This is the foot of a six-axis robot arm, and it joins the first joint to a pedestal or plate. From the centre of the mounting face, the floor has four M8 threads on a 170 mm circle at 45° to X and two 8 mm pins, 8 mm high, at radius 60 mm on 72° and 252°; the joint's flange sits at 38 mm height, is 149 mm across, has a 117 mm spigot 3 mm long and takes ten M6 screws on a 130 mm circle, the first at 18°; a cable box bolts to a vertical face at X = 77 mm with two M4 screws 12 mm either side of a 14 mm cable way, all 15 mm up. The arm can tilt or twist it with 390 N m, at which its joints' brakes slip, wires run through the inside, the shop is dusty and wet, and 2,500 are needed a year.

The foot is a shallow cup with lugs, and 2,500 a year justify a die. I cast it in A380, mill it on three sides and paint it.

A tilt of 390 N m pulls on one M8 screw with 390/0.17, about 2.3 kN. Each lug is 26 mm wide with 8 mm of metal under the screw head. Cheeks on both sides of the 16 mm head pocket rise towards the body and stiffen the lug.

The wall round the joint's opening is 3 mm. Solid bosses for M6 would be thick lumps in the casting, so they are 9.2 mm across, cored, and stand on 4 mm webs. The floor is 3 mm, with thicker pads over the pins.

One pin gets a round hole and the other a slot 2 mm longer than it is wide. The second pin then only sets the angle, and the pins' spacing needn't be exact. A pad on the side gives the cable box its flat face.

The model, in build123d:

```python
"""Base foot."""

from dataclasses import dataclass
from functools import cache
from math import dist, radians, tan
from build123d import *

SHOULDER_HEIGHT = 127.3
PITCH = {2: 0.4, 3: 0.5, 4: 0.7, 5: 0.8, 6: 1, 8: 1.25, 16: 1.5}
CLEARANCE = {2: 2.4, 3: 3.4, 4: 4.5, 5: 5.5, 6: 6.6, 8: 8.5, 16: 17.5}
WASHER = {3: (6, 0.5), 4: (8, 0.8), 6: (11, 1.6)}  # ISO 10673 type S
LEAD_IN = 0.4
STOCK = 0.6
DRAFT = 1.5
CORE_PIN = 4.7
WIDEST_BOSS = 9.2
BEARING_FIT = 0.005
SLOPE = tan(radians(DRAFT))
UP = (Align.CENTER, Align.CENTER, Align.MIN)
SPIGOT = 3
PORT_WALL = 3


@dataclass(frozen=True)
class Port:
    name: str
    r: float  # outside radius
    circle: float  # radius of the screw circle
    count: int
    screw: int
    length: int
    keyhole: float
    pilot: float  # radius that centres the flange
    rim: float  # thickness of the flange
    gap: float  # room for the heads and a flat spanner
    draft: float = 1.2  # of the ribs inside


LARGE_PORT = Port("Shoulder", r=74.5, circle=65, count=10, screw=6, length=16, keyhole=12.4, pilot=58.5, rim=4, gap=6.5, draft=0.6)
WEB = 4
LIP = 1.5
SEAT_WALL = 3
BEARING_WIDTH = 7
CAM_WEB = 3
SHIELD = 4
SHIELD_LIP = 0.9
POST = 5
WHEEL = 2
SNAP_RING = 1
SNAP_LAND = 1.6
GUIDE_LENGTH = 12
GUIDE_PROUD = 0.8
READ_HEAD = 1
CODE_DISC = 1.8
MAGNET_GAP = 0.5
BOARD = 1.6
STANDOFF = 12
COVER = 1.5


@dataclass(frozen=True)
class Size:
    """A joint module. Z runs along its axis from the output to the cap, X out through the side port; the origin is where they cross."""
    name: str
    port: Port
    r: float
    wall: float
    out: float  # to the output face
    side: float  # to the port face
    blend: float
    slant: float  # of the cap's rim
    crown: tuple  # height of the cap at the port and opposite
    rounding: tuple  # of its edge at the port and opposite
    posts: int
    post_r: float
    top_standoff: int
    gear: int  # catalogue size of the strain wave unit
    gear_r: float
    gear_circle: float
    gear_length: float
    ring_length: float
    spline_r: float
    spline_circle: float
    tooth_r: float
    gear_screw: int
    gear_screw_length: int
    output_screws: int
    output_screw_length: int
    seal: float
    cam_screw: int
    cam_circle: float
    bearing: tuple  # number, bore, outside
    tube_bearing: tuple  # number, bore, outside, width
    shaft_bore: float
    stator_r: float
    notch: float  # where the wire way through end shield and board begins
    rotor_r: float
    stack: float
    winding: float
    preload: float  # room for the wave spring behind the rear bearing
    magnet: tuple  # bore of the output encoder's ring, outside of both encoders' rings, and the radius of their read heads
    wheel_r: float  # of the brake wheel between its arms
    pin_r: float
    pin_angle: float
    board_r: float
    pad: tuple  # heat pad under the inverter: radius, angle, radial width, length
    plugs: tuple  # radius and angle of J1 to J6: power at the port and at the axis, data likewise, motor, brake
    bays: tuple  # angles at which the cover plate is open

    face = property(lambda s: -s.out)
    mouth = property(lambda s: s.face + s.port.rim + s.port.gap)
    ring_face = property(lambda s: s.mouth + s.seal + s.gear_screw + 0.5)
    gear_seat = property(lambda s: s.ring_face + s.ring_length)
    spline_face = property(lambda s: s.gear_seat - s.gear_length)
    shaft_nose = property(lambda s: s.spline_face + 0.5 + s.cam_screw + CAM_WEB)
    shaft_r = property(lambda s: s.bearing[1] / 2)
    journal = property(lambda s: s.shaft_r + BEARING_FIT)
    bearing_r = property(lambda s: s.bearing[2] / 2)
    tube_r = property(lambda s: s.tube_bearing[1] / 2)
    wheel_seat = property(lambda s: s.shaft_r + 1.5)
    rotor_seat = property(lambda s: s.shaft_r + 2.5)
    front_bearing = property(lambda s: s.gear_seat + LIP)
    stack_foot = property(lambda s: s.front_bearing + BEARING_WIDTH + 0.6 + s.winding)
    stack_top = property(lambda s: s.stack_foot + s.stack)
    wheel = property(lambda s: s.stack_top + s.winding + 1)
    rear_bearing = property(lambda s: s.wheel + WHEEL + SNAP_RING + SNAP_LAND)
    bearing_ledge = property(lambda s: s.rear_bearing + BEARING_WIDTH + s.preload)
    deck = property(lambda s: s.bearing_ledge + SHIELD_LIP)  # top of the end shield
    shield_foot = property(lambda s: s.rear_bearing - 0.5)
    guide_foot = property(lambda s: s.deck + GUIDE_PROUD - GUIDE_LENGTH)
    shield_seat = property(lambda s: s.deck - SHIELD)
    shield_circle = property(lambda s: s.stator_r + 4.5)
    board = property(lambda s: s.deck + POST)
    shaft_end = property(lambda s: s.board - READ_HEAD - MAGNET_GAP - CODE_DISC)
    hub = property(lambda s: s.board + BOARD + READ_HEAD + MAGNET_GAP)
    cover = property(lambda s: s.board + BOARD + STANDOFF)
    cap_seat = property(lambda s: s.cover + COVER + s.top_standoff)
    sleeve = property(lambda s: s.stator_r + SEAT_WALL)  # round the stator
    gear_thread = property(lambda s: s.gear_screw_length - s.ring_length + 2 * PITCH[s.gear_screw])
    grease_x = property(lambda s: s.side - 4)


LARGE = Size("Large", LARGE_PORT, r=75, wall=3, out=89.3, side=86.7, blend=7.5, slant=12, crown=(88, 82), rounding=(13, 25), posts=6, post_r=61, top_standoff=20,
             gear=32, gear_r=71, gear_circle=66, gear_length=42, ring_length=28, spline_r=55, spline_circle=50, tooth_r=41,
             gear_screw=5, gear_screw_length=40, output_screws=12, output_screw_length=30, seal=6, cam_screw=4, cam_circle=16,
             bearing=(6808, 40, 52), tube_bearing=(6804, 20, 32, 7), shaft_bore=24,
             stator_r=45, notch=48, rotor_r=29, stack=36, winding=7, preload=2.5, magnet=(23, 56, 24.3), wheel_r=26.5, pin_r=36, pin_angle=-120, board_r=66, pad=(39, 120, 14, 30),
             plugs=((36, -14), (36, -72), (37, 10), (37, -49), (42, 60), (54, -72)), bays=(60, 0, -60))
BASE_HEIGHT, BASE_R, BASE_CIRCLE, BASE_FLOOR = SHOULDER_HEIGHT - LARGE.out, 95, 85, 3
LUG_WIDTH, LUG_HEIGHT, LUG_CHEEK, LUG_POCKET = 26, 8, 28, 16
DOWEL_D, DOWEL_DEPTH, DOWEL_R, DOWEL_ANGLE = 8, 8.5, 60, 72
DOWEL_FLOAT = 2  # a second locating pin only sets the angle: it stands in a slot that is so much longer than wide
BOX_SEAT = 77
BOX_HEIGHT = 25
BOX_LIFT = 1.5
BOX_LID = 3
BOX_SCREWS = 24
BOX_WAY = 14


def chamfered(corners):
    """The points of an outline; a corner (r, z, c) is broken by c."""
    points = []
    for before, (r, z, *cut), after in zip([corners[-1], *corners], corners, [*corners[1:], corners[0]]):
        shares = [(near, cut[0] / dist((r, z), near[:2])) for near in (before, after)] if cut else [(after, 0)]
        points += [(r + (near[0] - r) * share, z + (near[1] - z) * share) for near, share in shares]
    return points


def section(*corners):
    """The half section of a round piece, from corners (r, z)."""
    with BuildSketch(Plane.XZ) as sketch:
        Polygon(*chamfered(corners), align=None)
    return sketch.sketch


@cache
def tapped(d, depth):
    """A blind thread down from z = 0, drilled two pitches deeper."""
    core, floor = (d - PITCH[d]) / 2, depth + 2 * PITCH[d]
    with BuildPart() as cutter:
        revolve(section((0, 0), (0, -floor - core * tan(radians(20))), (core, -floor), (core, -depth), (d / 2, -depth), (d / 2, 0)), Axis.Z)
    return cutter.part


def port_thread(p):
    return round(p.length - p.rim - WASHER[p.screw][1] + 1.6 * PITCH[p.screw], 1)


def screw_circle(p, turn=0):
    return PolarLocations(p.circle, p.count, 180 / p.count + turn)


def port_hollow(p, depth):
    """The inside of a cast port, from its mouth at z = 0 upward: it leaves a thin wall with a boss for each screw."""
    heavy = 2 * p.screw > WIDEST_BOSS  # such bosses are only 1.5 diameters across, cored, and stand on webs
    with BuildPart() as hollow:
        with BuildSketch() as mouth:
            Circle(p.r - PORT_WALL)
            with PolarLocations(p.pilot - STOCK, p.count, 180 / p.count):
                SlotOverall(30, WEB if heavy else 2 * p.screw, align=(Align.MIN, Align.CENTER), mode=Mode.SUBTRACT)
            if heavy:
                with screw_circle(p):
                    Circle(WIDEST_BOSS / 2, mode=Mode.SUBTRACT)
            else:
                fillet([v for v in mouth.vertices() if abs(v.Y) > 1 and dist((v.X, v.Y), (0, 0)) > p.r - PORT_WALL - 0.01], 2)
        extrude(amount=depth)
        draft(hollow.faces().sort_by(Axis.Z)[1:-1], Plane.XY, p.draft)
        if heavy:
            with screw_circle(p):
                Cone(CORE_PIN / 2, CORE_PIN / 2 - 0.5, 5 * CORE_PIN, align=UP)
    return hollow.part


@cache
def port_cuts(p):
    """What is machined at a port whose face is z = 0: the pilot with its lead-in, and the threads."""
    with BuildPart() as cutter:
        revolve(section((0, 0), (0, -SPIGOT - 1), (p.pilot, -SPIGOT - 1), (p.pilot, -LEAD_IN), (p.pilot + LEAD_IN, 0)), Axis.Z)
        with screw_circle(p):
            add(tapped(p.screw, port_thread(p)))
    return cutter.part


BOX_AXIS = BOX_LIFT + BOX_HEIGHT / 2 + 1  # height of the cable in the base


@cache
def base_skin():
    height = BASE_HEIGHT + 2 * STOCK
    with BuildPart() as skin:
        with BuildSketch(Plane.XY.offset(-STOCK)):
            with PolarLocations(0, 2, 45, 180):
                SlotOverall(2 * BASE_R, LUG_WIDTH)
        extrude(amount=LUG_CHEEK, taper=DRAFT)
        revolve(section((0, -STOCK), (BASE_R + 1, -STOCK), (BASE_R + 1, LUG_HEIGHT - 3), (LARGE_PORT.r - 2, LUG_CHEEK), (0, LUG_CHEEK)), Axis.Z, mode=Mode.INTERSECT)
        with Locations((0, 0, -STOCK)):
            Cone(LARGE_PORT.r + height * SLOPE, LARGE_PORT.r, height, align=UP)
        with BuildSketch(Plane((BOX_SEAT + 2 * STOCK, 0, -STOCK))):  # pad for the cable box
            RectangleRounded(12, BOX_SCREWS + 10, 2, align=(Align.MAX, Align.CENTER))
        extrude(amount=BOX_LIFT + BOX_HEIGHT + BOX_LID + STOCK, taper=DRAFT)
        with Locations((0, 0, LUG_HEIGHT + STOCK)), PolarLocations(BASE_CIRCLE, 4, 45):
            Cone(LUG_POCKET / 2 - 0.8, LUG_POCKET / 2 - 0.2, LUG_CHEEK, align=UP, mode=Mode.SUBTRACT)
    return skin.part


@cache
def base_undersides():
    """What is cored from below: the locating holes, and the roots of the lugs."""
    with BuildPart() as cores:
        with Locations((0, 0, -STOCK)):
            with PolarLocations(DOWEL_R, 2, DOWEL_ANGLE):
                Cone(DOWEL_D / 2 - 0.5, DOWEL_D / 2 - 1, DOWEL_DEPTH, align=UP)
            with PolarLocations(LARGE_PORT.r - 0.5, 4, 45), GridLocations(0, LUG_POCKET, 1, 2):
                Cone(2.5, 1.8, LUG_HEIGHT + 6, align=UP)
    return cores.part


@cache
def base_room():
    with BuildPart() as room:
        with Locations(Plane.XY.offset(BASE_HEIGHT + STOCK).reverse()):
            add(port_hollow(LARGE_PORT, BASE_HEIGHT + STOCK - BASE_FLOOR))
        with PolarLocations(DOWEL_R, 2, DOWEL_ANGLE):
            Cone(DOWEL_D - 0.5, DOWEL_D - 1, DOWEL_DEPTH + 5, align=UP, mode=Mode.SUBTRACT)
    return room.part


def dowel_slot(d, r, angle):
    with BuildSketch() as slot:
        with PolarLocations(r, 1, angle):
            SlotCenterToCenter(DOWEL_FLOAT, d)
    return slot.sketch


with BuildPart() as base:
    add(base_skin())
    add(base_room(), mode=Mode.SUBTRACT)
    add(base_undersides(), mode=Mode.SUBTRACT)
    split(bisect_by=Plane.XY)
    split(bisect_by=Plane.XY.offset(BASE_HEIGHT), keep=Keep.BOTTOM)
    split(bisect_by=Plane.YZ.offset(BOX_SEAT), keep=Keep.BOTTOM)
    with Locations((0, 0, BASE_HEIGHT)):
        add(port_cuts(LARGE_PORT), mode=Mode.SUBTRACT)
    with Locations((0, 0, LUG_HEIGHT)), PolarLocations(BASE_CIRCLE, 4, 45):
        Hole(CLEARANCE[8] / 2)
        Cylinder(LUG_POCKET / 2, LUG_CHEEK, align=UP, mode=Mode.SUBTRACT)
    with PolarLocations(DOWEL_R, 1, DOWEL_ANGLE):
        Hole(DOWEL_D / 2, DOWEL_DEPTH)
        Hole(DOWEL_D / 2 - 0.1, DOWEL_DEPTH + 1)
    extrude(dowel_slot(DOWEL_D, DOWEL_R, DOWEL_ANGLE + 180), amount=DOWEL_DEPTH, mode=Mode.SUBTRACT)
    with Locations(Plane((BOX_SEAT, 0, BOX_AXIS), (0, 1, 0), (1, 0, 0))):
        Hole(BOX_WAY / 2, 10)
        with GridLocations(BOX_SCREWS, 0, 2, 1):
            add(tapped(4, 8.5), mode=Mode.SUBTRACT)

result = base.part
```
